Thirty times a year, a left wing needs the leading edge of the first part of its tapering outer panel, between ribs at 1,320 and 1,600 mm from the centre line. The chord falls from 420 mm by 0.302 mm per mm of span, with a straight leading edge at X = 0. At full chord the section follows Bezier poles (0, 0), (0, 17), (55, 69), (176, 71), (302, 40), (420, 1) above, and (0, 0), (0, −14), (22, −24.7), (67, −22) below.

Skins 1 mm thick arrive from behind on both faces, must finish flush, and need glue land. The ribs fit inside. It meets rain, grit and air at up to 45 m/s.

A moulding cutter makes one section only, and this one shrinks by a fifth over its length. Printing in nylon powder gives the taper with no tool, and the piece is then filled and painted.

It is a hollow crescent, 279.9 mm long, which leaves 0.05 mm at each end for glue. The outer face runs to X = 6 at full chord. There it steps in by 1.1 mm, for the skin and a 0.1 mm glue line, and a land carries on to X = 15. Both lengths shrink with the chord.

The wall is 1.2 mm under the skins, where they back it, and 2.3 mm at the exposed front, where grit strikes. The inside stays open for the ribs.

The model, in CadQuery:

```python
"""Left middle nose."""

import math
import cadquery as cq

BOND = 0.1
THIN_PLY = 1
CHORD = 420
TIP_CHORD = 240
KINK = 1320
TIP = 1916
UPPER = ((0, 0), (0, 17), (55, 69), (176, 71), (302, 40), (CHORD, 1))  # Bezier poles of the aerofoil
LOWER = ((0, 0), (0, -14), (22, -24.7), (67, -22))  # flat from here to the trailing edge
SKIN = THIN_PLY
NOSE_STRIP = (6, 15)
PRINTED_NOSE_WALL = 1.2
OUTER_RIB_S = 1600


def bezier(poles, t):
    """Point and unit tangent, as complex numbers."""
    while len(poles) > 2:
        poles = [a + (b - a) * t for a, b in zip(poles, poles[1:])]
    return poles[0] + (poles[1] - poles[0]) * t, (poles[1] - poles[0]) / abs(poles[1] - poles[0])


def surface_points(poles, end, inset, scale, count, start=0):
    """One side of an aerofoil from X = start to X = end (at full scale), inset from the outside."""
    up, poles = math.copysign(1, poles[1][1]), [complex(*p) for p in poles]
    first, last = (next((k / 1000 for k in range(1000) if bezier(poles, k / 1000)[0].real >= x), 1) for x in (start, end))
    spots = [bezier(poles, first + (last - first) * k / count) for k in range(count + 1)]
    return [(q.real, q.imag) for q in (p * scale - 1j * t * up * inset for p, t in spots)]


def surface(poles, end, inset=0, scale=1, count=16, start=0):
    spots = surface_points(poles, end, inset, scale, count, start)
    return cq.Edge.makeSpline([cq.Vector(*p) for p in spots], parameters=list(range(count + 1)))


def nose_section(upper, lower, wall, scale=1):
    """The leading edge's strip: a crescent with a rebate for each skin."""
    (lap, end), edges = NOSE_STRIP, []
    for poles in (upper, lower):
        face = surface(poles, lap, 0, scale, 8)
        land = surface(poles, end, SKIN + BOND, scale, 8, lap)
        inside = surface(poles, end, SKIN + BOND + wall, scale, 8)
        edges += [
            face,
            cq.Edge.makeLine(face.endPoint(), land.startPoint()),
            land,
            cq.Edge.makeLine(land.endPoint(), inside.endPoint()),
            inside,
        ]
    return cq.Wire.assembleEdges(edges)


def station(s):
    """The plane of a rib, as (X, N)."""
    return cq.Location(cq.Plane.named("XZ", origin=(0, s, 0)))


def taper(s):
    return 1 - (1 - TIP_CHORD / CHORD) * max(s - KINK, 0) / (TIP - KINK)


def tapered_nose(start, end):
    """The outer wing's leading edge comes in two lengths, to fit the printer"""
    sections = [
        nose_section(UPPER, LOWER, PRINTED_NOSE_WALL, taper(s)).moved(station(s))
        for s in (start + BOND / 2, end - BOND / 2)
    ]
    return cq.Workplane(obj=cq.Solid.makeLoft(sections, True))


def make_right_middle_nose():
    return tapered_nose(KINK, OUTER_RIB_S)


result = make_right_middle_nose().mirror("XZ")
```
